A busbar adapter slides onto flat bars; this part drops behind a bar's far edge and stops it sliding off. Datum: pivot axis, x toward that edge, z to the front.

- Bar: front face at z 2.7, near edge at x 6.5, width 12, 15, 20, 25 or 30 mm. Play under 1 mm on each.
- Pivot cradle: U-groove 3.2 wide, 6.2 long, open to the front; a 3 mm slot runs through its middle from x −5 to 45.
- Adapter floor beside the slot: z 5.5. Fixed ceiling: z 20, from x −9 to 3.
- Closing spring: 4.5 mm outside, 9 N at 11 mm long, 6.2 N/mm, from a post at x −13, z 7.9.
- Released by thumb, under 15 N, outside the end wall at x −28, through a notch 3.2 wide with its sill at z 6.5.
- Holds a 100 N pull along x.
- 20,000 a year.

Five widths and one moving part call for a row of teeth. Each tooth is set out at the angle where the latch rests on that bar, up to 19° for the widest, and stands 0.4 mm behind the edge. The bar pushes 0.7 to 1.1 mm in front of the pivot, which turns the hook further shut, and the tooth faces are undercut to keep the edge in.

The plate is 2.5 mm thick to run in the slot. A tooth bites 2 mm, but its undercut face meets a square bar edge at the tip. Glass-filled PA6 yields at about 100 MPa, so under 100 N the tip flattens until 100 / (100 × 2.5) = 0.4 mm of its height bears. The face leans 0.3 in 2.2 mm, which makes the dent 0.4 × 0.3 / 2.2 = 0.05 mm deep. The tooth holds: at least 3 mm of plate behind the tip takes the shear, at 100 / (3 × 2.5) = 13 MPa. Moulding gives plate, teeth and 3 mm trunnions in one shot, parted at mid-thickness.

The heel is an arc about the pivot, 0.2 mm under the ceiling, so the latch stays in its open cradle at every angle. Ears rest on the floor when no bar is there. The tail ends in a 9 mm wide thumb pad; full lift takes about 5 N before friction.

The model, in CadQuery:

```python
"""Latch. A hook with an undercut tooth for each width of bar. Its pivot lies under the line of the bar's push, which so draws it shut;
a thumb on its tail lifts it clear"""

from math import cos, degrees, radians, sin, tan
import cadquery as cq

DRAFT = 0.5
BAR_Z = 32.5
FLOOR_Z = 35
RIM_Z = 49.5
BAR_PITCH = 60
BAR_WIDTHS = (12, 15, 20, 25, 30)
HOOKS = [(34.5 + BAR_PITCH * i, -14.5 + 11.5 * i) for i in range(3)]  # adapter's x and y; x is the near edge of each bar
BAR_TOP = BAR_Z - 0.3  # front face of the bar, in the adapter's z
LATCH_X = 28
LATCH_Z = 29.5
LATCH_SEAT = (-2, 7.9)
LATCH_BITE = 2
LATCH_LIFT = 23


def polar(radius, angle, about=(0, 0)):
    return about[0] + radius * cos(radians(angle)), about[1] + radius * sin(radians(angle))


def turned(point, angle=0):
    return *polar(point[1], angle + 90, polar(point[0], angle)), *point[2:]


def plate(corners, thickness):
    """A plate about the XZ plane; a corner's third number is its radius."""
    body = cq.Workplane("XZ").polyline([c[:2] for c in corners]).close().extrude(thickness / 2, both=True)
    for px, pz, radius in (c for c in corners if len(c) == 3):
        body = body.edges("|Y").edges(cq.selectors.NearestToPointSelector((px, 0, pz))).fillet(radius)
    return body


top, back, lift, teeth = BAR_TOP - LATCH_Z, RIM_Z - LATCH_Z - 0.2, 0, []
for wide in BAR_WIDTHS:  # each tooth is set out as the latch stands on that bar
    edge = HOOKS[0][0] + wide + 0.4 - LATCH_X
    teeth += [turned(p, -lift) for p in ((edge + 0.3, top + 0.2), (edge, top - LATCH_BITE), (edge + 1, top - LATCH_BITE + 0.1))]
    lift += degrees(LATCH_BITE / edge)
nose = [turned(p, -LATCH_LIFT) for p in ((43, top + 0.8, 1), (43, 11, 3), (12, back, 3))]
heel = (back * tan(radians(LATCH_LIFT / 2)), back, back)  # an arc about the pivot, by which the ceiling keeps it in its cradle
x, z = LATCH_SEAT

outline = [(x, 0), (3, -1), (5.5, top + 0.4), *teeth, *nose, heel, (-33, back, 1), (-33, 17), (-24, 17),
           (x, 14.5, 1.5), (x, z + 0.9), (x - 1.8, z + 0.7), (x - 1.8, z - 0.7), (x, z - 0.9)]
hook = plate(outline, 2.5)
pivot = cq.Workplane("XZ").circle(6.4 / 2).extrude(1.25, both=True)

# trunnions, and a stop on the floor
trunnions = cq.Workplane("XZ").circle(3 / 2).extrude(2.9, both=True)
stop = cq.Workplane("XZ").moveTo(9, FLOOR_Z - LATCH_Z).rect(3, 2, centered=False).extrude(2.9, both=True)

thumb = (
    cq.Workplane("XZ", origin=((-33 - 29.3) / 2, 0, back - 1))
    .placeSketch(cq.Sketch().rect(33 - 29.3, 2).vertices().fillet(0.8))
    .extrude(4.5, both=True, taper=DRAFT)
)

result = hook.union(pivot).union(trunnions).union(stop).union(thumb)
```
